- Locates one battery on a flat 3 mm steel deck inside a vehicle's cover, and is welded to that deck. The battery is lowered in by its handle, without a clear view.
- Battery: 290 x 160 x 185 mm, 13 kg. From the centre of its base, a plug 60 mm wide and 24 mm high leaves one end, centred 22 mm up. It stands out 30 mm. At the other end, the cover's wall is as little as 10.5 mm from the battery.
- Under it lies a foam frame, 280 x 150 mm outside and 20 mm wide, squeezed to 3.5 mm.
- Two 25 mm webbing straps cross the battery 90 mm either side of its centre, and must be anchored here. Their ends are loops.
- Room on the deck: 315 x 185 mm.
- Load: a 2 g bump, 255 N upward, shared by four strap ends.
- Damp, with some dust. 800 a year.

Lowering a 13 kg pack blind calls for a funnel. The cradle is a shallow tray of 1.5 mm DC01, laser cut, with four walls bent up 32 mm. They lean out by 8°, so the mouth is 4.5 mm wider on each side than the floor, where the battery has 1 mm of play.

The straps loop through slots of 27 x 5 mm in the long walls, centred 20 mm up. Nearly 10 mm of wall stays above each slot, ample for 64 N per strap end, and no separate anchors are needed.

Both end walls have a notch 80 mm wide that starts 8 mm up, below the plug. With one at each end, the cradle can be welded in either way round. The battery can't be turned: its plug stands out 30 mm, and the cover leaves as little as 10.5 mm at the other end.

The floor only has to carry the foam frame, so its middle is cut out, 240 x 110 mm, which saves 0.3 kg. The corners stay open: they need no welding, and water runs out.

The model, in FreeCAD:

```python
"""Battery cradle. A battery drops in between its leaning walls. The straps pass through the slots in its sides, and the plug through the notch in an end. z = 0 is the deck, 5 mm below the battery's base"""

import math
import FreeCAD as App
import Part
from FreeCAD import Vector

BATTERY = (290, 160, 185)
PAD_W = 20
CRADLE_T, CRADLE_H, CRADLE_LEAN, CRADLE_PLAY = 1.5, 32, 8, 1
STRAP_X = (-90, 90)
STRAP_W = 25
STRAP_Z = 20
STRAP_SLOT = 5
SIDES = (-1, 1)


def sin(degrees):
    return math.sin(math.radians(degrees))


def cos(degrees):
    return math.cos(math.radians(degrees))


def tan(degrees):
    return math.tan(math.radians(degrees))


def bent(points, t):
    """The section of a bent sheet, t thick to the left of the points, with inside radii of t. All bends turn left."""
    path = [Vector(*p) for p in points]
    ways = [(b - a).normalize() for a, b in zip(path, path[1:])]
    lefts = [Vector(-w.y, w.x, 0) for w in ways]
    back = [path[0] + lefts[0] * t, path[-1] + lefts[-1] * t]
    centres = [p + (m + n) * (2 * t / (1 + m.dot(n))) for p, m, n in zip(path[1:], lefts, lefts[1:])]
    faces = []
    for r, start, end in ((2 * t, path[0], path[-1]), (t, back[0], back[1])):
        edges = []
        for c, m, n in zip(centres, lefts, lefts[1:]):
            edges.append(Part.makeLine(start, c - m * r))
            edges.append(Part.Arc(c - m * r, c - (m + n).normalize() * r, c - n * r).toShape())
            start = c - n * r
        edges.append(Part.makeLine(start, end))
        faces.append(edges)
    outer, inner = faces
    return Part.Face(Part.Wire([*outer, Part.makeLine(path[-1], back[1]), *inner[::-1], Part.makeLine(back[0], path[0])]))


def trough(section, reach, rotation):
    """The section extruded by reach each way, then turned upright."""
    solid = section.translated(Vector(0, 0, -reach)).extrude(Vector(0, 0, 2 * reach))
    return solid.transformed(App.Placement(Vector(), rotation).toMatrix())


def cutter(width, height, radius):
    """A rounded rectangle centred on the origin, from z = -2 t to z = t."""
    t = CRADLE_T
    box = Part.makeBox(width, height, 3 * t, Vector(-width / 2, -height / 2, -2 * t))
    corners = [e for e in box.Edges if abs(e.Vertexes[0].Z - e.Vertexes[-1].Z) > t]
    return box.makeFillet(radius, corners)


CRADLE_HALF = [size / 2 + CRADLE_PLAY for size in BATTERY[:2]]

(x, y), t, out = CRADLE_HALF, CRADLE_T, CRADLE_H * tan(CRADLE_LEAN)
section = lambda half: bent([(-half - t - out, CRADLE_H), (-half - t, 0), (half + t, 0), (half + t + out, CRADLE_H)], t)
part = trough(section(y), x - 3 * t, App.Rotation(Vector(1, 1, 1), 120))
part = part.fuse(trough(section(x), y - 3 * t, App.Rotation(Vector(1, 0, 0), 90))).removeSplitter()

opening = cutter(BATTERY[0] - 10 - 2 * PAD_W, BATTERY[1] - 10 - 2 * PAD_W, 8)
part = part.cut(opening.translated(Vector(0, 0, t)))

for k in SIDES:
    for half, way, size, spots in (
        (y, (0, k), (STRAP_W + 2, STRAP_SLOT), [(along, STRAP_Z) for along in STRAP_X]),
        (x, (k, 0), (80, 2 * CRADLE_H - 16), [(0, CRADLE_H)]),
    ):
        outward = Vector(*way)
        across = Vector(0, 0, 1).cross(outward)
        normal = outward * cos(CRADLE_LEAN) - Vector(0, 0, sin(CRADLE_LEAN))
        wall = App.Placement(outward * (half + t), App.Rotation(across, normal.cross(across), normal, "ZXY"))
        for spot in spots:
            slot = cutter(*size, 2).translated(Vector(*spot))
            part = part.cut(slot.transformed(wall.toMatrix()))

result = part.removeSplitter()
Part.show(result)
```
